A robotic mower of 11 kg drives nose first onto this base and parks on it to charge. The base lies on the lawn in all weather. Measure x from the parked drive axle toward the tail, y from the centre plane and heights from the lawn.

- Drive wheels: x 0, y ±189, 30 wide, at most 54 N each, with no weight on the casters. Casters: x −299, y ±157, 52 wide. All stand at height 14.
- An upright tower, 20 deep and 207 wide, stands at height 29 on M4 bolts at x −483, y ±70. It must not rock.
- An M12 and an M16 socket face away from the mower at y −19 and +19, height 56.
- A hood, 215 wide and 90 deep at its lower edge, snaps over the tower and the sockets and stands at height 29. Its latches sit at both sides at x −500, height 46, and a fingertip must get under its edge below each.
- A guide wire runs below along the centre line, with a loop of 2.4 mm antenna lead around it.
- Wet wheels must grip, and the base must not creep.
- Ground available: 850 × 660.
- 50,000 a year.

The base is wide, thin and loaded mainly in two lanes, so I mould it in PP-GF30 as a 3 mm skin, open below, with ribs. Lengthwise ribs at y ±157 and ±199 run under the casters and drive wheels, and cross ribs every 100 mm tie them together. The rim climbs from 2.5 to 11 mm over 30 mm, a slope the wheels take easily. Each lane has staggered studs 2.6 mm high, whose tips make the 14 mm standing height and give the lugs an edge to push on.

A hollow pedestal rises to 29 mm for the tower. Cheeks in front and two buttresses behind stand round the tower's foot, but on their own they leave the first of its rocking to the bolts alone. Their draft opens the gap from 0.2 to 0.86 mm at the cheeks' top and from 0.15 to 0.75 mm at the buttresses', so a tower with plain upright faces can lean 0.9° forward and 0.75° back before it meets them. The plate leaves its mould upward and needs this draft; the tower is moulded front to back, so ribs on it can follow the slopes. I therefore ask the tower's designer for four upright crush ribs, pointed and 1 mm wide at the root: two in front at y ±90, which grow from 0.3 mm high at the foot to 0.96 mm at height 82, and two behind at y ±80, from 0.25 mm at the foot to 0.85 mm at height 86. That is 0.1 mm more than the gaps all the way up, so the ribs are squeezed as the tower is pressed down and bolted, and leave it no play. The sockets get their own wall with two webs. Notches in the ribs lead the guide wire and grip the antenna loop. Its lead is 2.4 mm thick, and the slots narrow from 2.2 mm at the mouth to 2.1 mm where it lies. A mouth of 2.6 mm would leave them 2.5 mm wide there, and the loop could drop out. Five 12 mm holes take ground screws.

CAD program (build123d, mm):

```python
"""Dock plate. The parked drive axle, from which the brief counts x, lies at x = -8 here; y and z are as in the brief."""

import math
from build123d import *

DECK_Z = 14  # the tips of the dock's studs, on which the mower stands
WALL = 3
AXLE_X = -8
CASTER_Y = 157
PLATE_PLAN = [(-584, 0, 900), (-549, 236, 75), (-200, 288, 2500), (150, 299, 84), (188, 0, 900)]
PLATE_TOP, PEDESTAL_TOP = 11, 29
RIM_EDGE, RIM_WIDTH, RIM_GROOVES, GROOVE_START = 2.5, 30, (8, 16, 24), -480
PEDESTAL_PLAN, PEDESTAL_FOOT = [(-577, 0, 400), (-559, 107, 12), (-432, 107, 10)], [(-578, 0, 400), (-561, 121, 14), (-424, 122, 16)]
PLATE_SPRUE = (-200, 14)
SOCKET_WALL, SOCKET_Z, DOCK_SOCKETS = (-524, 42, 76), 56, ((-19, 12), (19, 16))  # its face, half width and top; y and thread of the sockets of power unit and wires
GUIDE_CHANNEL, ANTENNA_RUN, ANTENNA_HOLE, WIRE_SLOT = (8, 5), (130, 104), (-510, 56), (2.2, 4)  # ways for the guide wire and the homing antenna, whose lead is 2.4 thick
CABLE_SLOT = (-548, 9)  # its inner end and half its width
PEG_HOLES = [(x, s * y) for x, y in ((-502, 202), (73, 245)) for s in (-1, 1)] + [(-50, -78)]  # the fifth clears the guide wire
STUD_PITCH, STUD_ROWS, STUD_FIELD = (14.6, 14), 7, [(-418, 148, 8), (90, 148, 10), (80, 252, 60), (-190, 249, 900), (-410, 220, 45)]
CHEEK_X = (-479.8, -469)
TOWER_X = (-500, -480)
TOWER_BOLTS = [(-491, y) for y in (-70, 70)]
BUTTRESS_Y, BUTTRESS_TOP = 80, 86
LATCH_AT = (-508, 46)


def lean(height, draft):
    return abs(height) * math.tan(math.radians(draft))


def both_sides(half):
    """A whole outline from its +y half, which runs from nose to tail."""
    return [(x, -y, r) for x, y, r in half if y] + half[::-1]


def oblong(x0, x1, y0, y1, r=0):
    return [(x0, y0, r), (x1, y0, r), (x1, y1, r), (x0, y1, r)]


def sketch(corners, grow=0.0, on=Plane.XY):
    """A face through corners (u, v) or (u, v, radius), grown outward by grow."""
    points, radii = [Vector(c[0], c[1]) for c in corners], [c[2] if len(c) > 2 else 0 for c in corners]
    if sum(a.cross(b).Z for a, b in zip(points, points[1:] + points[:1])) < 0:
        points, radii = points[::-1], radii[::-1]
    bends = []
    for k, (p, r) in enumerate(zip(points, radii)):
        a, b = (p - points[k - 1]).normalized(), (points[(k + 1) % len(points)] - p).normalized()
        turn, out = math.atan2(a.cross(b).Z, a.dot(b)), Vector(a.Y + b.Y, -a.X - b.X).normalized()
        p, r = p + out * (grow / math.cos(turn / 2)), r and max(r + grow * math.copysign(1, turn), 0.4)
        run = r * abs(math.tan(turn / 2))
        bends.append((p - a * run, p - out * math.copysign(r / math.cos(turn / 2) - r, turn), p + b * run, r))
    edges = []
    for (start, middle, end, r), following in zip(bends, bends[1:] + bends[:1]):
        edges += ([Edge.make_three_point_arc(start, middle, end)] if r else []) + [Edge.make_line(end, following[0])]
    return on * Face(Wire(edges))


def tiers(corners, levels, ruled_sides=True):
    """A solid through the outline at levels (z, grow)."""
    return Solid.make_loft([sketch(corners, grow, Plane.XY.offset(z)).outer_wire() for z, grow in levels], ruled_sides)


def prism(corners, z0, z1, draft=1.0, grow=0.0):
    """The outline at z0, narrowing toward z1."""
    return tiers(corners, [(z0, grow), (z1, grow - lean(z1 - z0, draft))])


def cone(d, z0, z1, draft=1.0, at=(0, 0)):
    """A round boss or hole, d across at z0 and narrowing toward z1."""
    base = Plane((at[0], at[1], z0), x_dir=(1, 0, 0), z_dir=(0, 0, z1 - z0))
    return Solid.make_cone(d / 2, d / 2 - lean(z1 - z0, draft), abs(z1 - z0), base) if draft else Solid.make_cylinder(d / 2, abs(z1 - z0), base)


def bore(d, z0, z1, at=(0, 0)):
    return cone(d, z0, z1, 0, at)


def block(x0, x1, y0, y1, z0, z1):
    return Solid.make_box(abs(x1 - x0), abs(y1 - y0), abs(z1 - z0), Plane((min(x0, x1), min(y0, y1), min(z0, z1))))


def across(corners, y):
    """A side view (x, z), drawn out from -y to y."""
    return Solid.extrude(sketch(corners, on=Plane.XZ.offset(y)), (0, 2 * y, 0))


def studs():
    """The +y lane in staggered rows; one stud lies under each of the mower's wheels."""
    (dx, dy), field = STUD_PITCH, sketch(STUD_FIELD, -6)
    grid = [(AXLE_X + (k + 0.5 * (row % 2 == 0)) * dx, CASTER_Y + row * dy) for row in range(STUD_ROWS) for k in range(-30, 8)]
    return [at for at in grid if field.is_inside(at)]


def pedestal(wall):
    levels = [(PEDESTAL_FOOT, 2 - wall, 0), (PEDESTAL_FOOT, PLATE_TOP + 1 - wall, -0.2), (PEDESTAL_PLAN, 19 - wall * 0.6, 0.2), (PEDESTAL_PLAN, PEDESTAL_TOP - wall, 0)]
    return Solid.make_loft([sketch(both_sides(plan), grow - wall, Plane.XY.offset(z)).outer_wire() for plan, z, grow in levels], True)


def cheek(wall):
    """Carries the hood's shoulder on behind the seam, on the +y side; shrunk by wall."""
    shoulder = across([(80, 20), (110, 20), (110, 63 - wall * 1.8), (97.5 - wall * 0.53, 82 - wall), (80, 82 - wall)], 600).rotate(Axis.Z, 90)
    return prism(oblong(*CHEEK_X, 88, 106.6), PEDESTAL_TOP - wall - 1, 90, 0.7, -wall).intersect(shoulder).solid()


plan, under, (slot_end, slot) = both_sides(PLATE_PLAN), PLATE_TOP - WALL, CABLE_SLOT
notches = [(LATCH_AT[0] - 2, s * 111) for s in (-1, 1)]
with BuildPart() as plate:
    add(tiers(plan, [(0, 0), (RIM_EDGE, -0.1), (PLATE_TOP, -RIM_WIDTH)]))
    for inset in RIM_GROOVES:
        floor = RIM_EDGE + (PLATE_TOP - RIM_EDGE) * inset / RIM_WIDTH - 0.6
        add(prism(plan, floor, PLATE_TOP, -1, -inset).cut(prism(plan, floor, PLATE_TOP, 1, -inset - 1.2), block(-600, GROOVE_START, -300, 300, 0, 20)), mode=Mode.SUBTRACT)
    side = cheek(0).fuse(prism(oblong(CHEEK_X[1] - 1, -442, 103.4, 106.2), PEDESTAL_TOP, 39))
    # the tower stands between the cheeks and two buttresses; it needs the crush ribs asked of its designer to fill the gaps that their draft opens
    x = TOWER_X[0] - 0.15
    slope = across([(x - 45, PEDESTAL_TOP), (x, PEDESTAL_TOP), (x, BUTTRESS_TOP), (x - 6, BUTTRESS_TOP)], 100)
    buttress = prism(oblong(x - 50, x, BUTTRESS_Y - 1.8, BUTTRESS_Y + 1.8), PEDESTAL_TOP, BUTTRESS_TOP, 0.6).intersect(slope).solid()
    add([pedestal(0)] + [shape for half in (side, buttress) for shape in (half, half.mirror(Plane.XZ))])
    # under the hood, the sockets face the back from a wall of their own
    face, half, top = SOCKET_WALL
    webs = [prism(oblong(face + 1, face + 20, s * half - 1.5, s * half + 1.5), PEDESTAL_TOP, top - 1, 0.6) for s in (-1, 1)]
    slope = across([(face, PEDESTAL_TOP), (face + 20, PEDESTAL_TOP), (face + 4, top), (face, top)], 100)
    add([prism(oblong(face - 0.3, face + WALL + 0.3, -half - 1.6, half + 1.6), PEDESTAL_TOP, top, 0.6)] + [web.intersect(slope).solid() for web in webs])
    add([Plane.YZ * bore(d + 0.4, face - 1, face + WALL + 1, (y, SOCKET_Z)) for y, d in DOCK_SOCKETS], mode=Mode.SUBTRACT)
    room = tiers(plan, [(0, -6), (under, -RIM_WIDTH - 2)]).fuse(pedestal(WALL), cheek(2.8), cheek(2.8).mirror(Plane.XZ))
    # ribs, and sleeves for the ground screws
    ribs = [prism(oblong(x - 1.1, x + 1.1, -300, 300), under + 0.5, 0) for x in range(-400, 150, 100)] + [prism(oblong(-415, 190, y - 1.1, y + 1.1), under + 0.5, 0) for y in (-199, -157, -50, 50, 157, 199)]
    pads = [cone(28, under + 1, 0, 20, at) for at in PEG_HOLES] + [cone(26, PEDESTAL_TOP, 10, 1, at) for at in notches] + [cone(5.2, under + 0.5, 0, 1, PLATE_SPRUE)]
    add(room.cut(*ribs, *pads), mode=Mode.SUBTRACT)
    # notches in the ribs lead the guide wire along the centre line and grip the antenna's loop
    (width, depth), (end, side), (grip, deep) = GUIDE_CHANNEL, ANTENNA_RUN, WIRE_SLOT
    add([prism(oblong(-405, 190, -width / 2, width / 2), 0, depth), prism(oblong(end - grip / 2, end + grip / 2, -side, side), 0, deep)]
        + [prism(oblong(-405, end, s * side - grip / 2, s * side + grip / 2), 0, deep) for s in (-1, 1)], mode=Mode.SUBTRACT)
    add([cone(22, PLATE_TOP, 4, 30, at) for at in PEG_HOLES] + [bore(12, 0, 4, at) for at in PEG_HOLES] + [cone(20, PEDESTAL_TOP, 13, 1, at) for at in notches], mode=Mode.SUBTRACT)
    add([prism(oblong(-590, slot_end, -slot, slot, 4), 0, PEDESTAL_TOP)] + [bore(d, 20, PEDESTAL_TOP, at) for d, spots in ((4.4, TOWER_BOLTS), (12, [ANTENNA_HOLE])) for at in spots], mode=Mode.SUBTRACT)
    lane = prism(STUD_FIELD, PLATE_TOP, PLATE_TOP + 0.4).fuse(*[cone(4.6, PLATE_TOP + 0.4, DECK_Z, 25, at) for at in studs()])
    add([lane, lane.mirror(Plane.XZ)], clean=False)

result = plate.part
```
